Two jaws on a toy drone's handset grip a phone by its long sides, and each needs a soft facing that stops the phone slipping or getting scratched. The jaws press with 3 to 11 N on phones 7 to 9 mm thick, which lie on a flat bed.
Measured up from that bed, the lower jaw's face is flat from 0.8 mm, where a corner radius ends, to 11 mm. It is about 29.5 mm wide, but its upper corners are rounded by 6 mm. Up to 3 mm of the clip's opening may be given to each facing. It is used outdoors by children, and 100,000 are needed a year.

A bare plastic jaw would touch a phone's rounded side along a line and let it slide. Foam gives way and wraps round it, so I use a plain foam pad glued to the jaw. Die cutting from sheet needs no mould and suits a flat piece like this.

The pad is 8 mm high. Placed 1 mm above the bed, it clears the corner radius and reaches to 9 mm, which covers the side of the thickest phone. At 24 mm wide it also stays inside the jaw's rounded upper corners, so no edge overhangs to be picked off. Its own corners are rounded by 2 mm for the same reason.

Thickness is 2 mm, which leaves 1 mm of the room unused. A phone 7 mm thick meets only 6 mm of its height, so the hardest grip gives 11/(24 × 6) = 0.08 MPa. That will flatten a soft grade, so the sheet should be a firm one.

The part in CadQuery (millimetres):

```python
"""Jaw pad, lying on its glued face: x is its width, y its height and z its thickness.

The origin is the middle of the glued face, which sits 5 mm above the phone's bed.
"""

import cadquery as cq

JAW_PAD = (24, 8, 2)

foam = (
    cq.Workplane("XY")
    .box(*JAW_PAD, centered=(True, True, False))
    .edges("|Z")
    .fillet(2)
)

result = foam
```
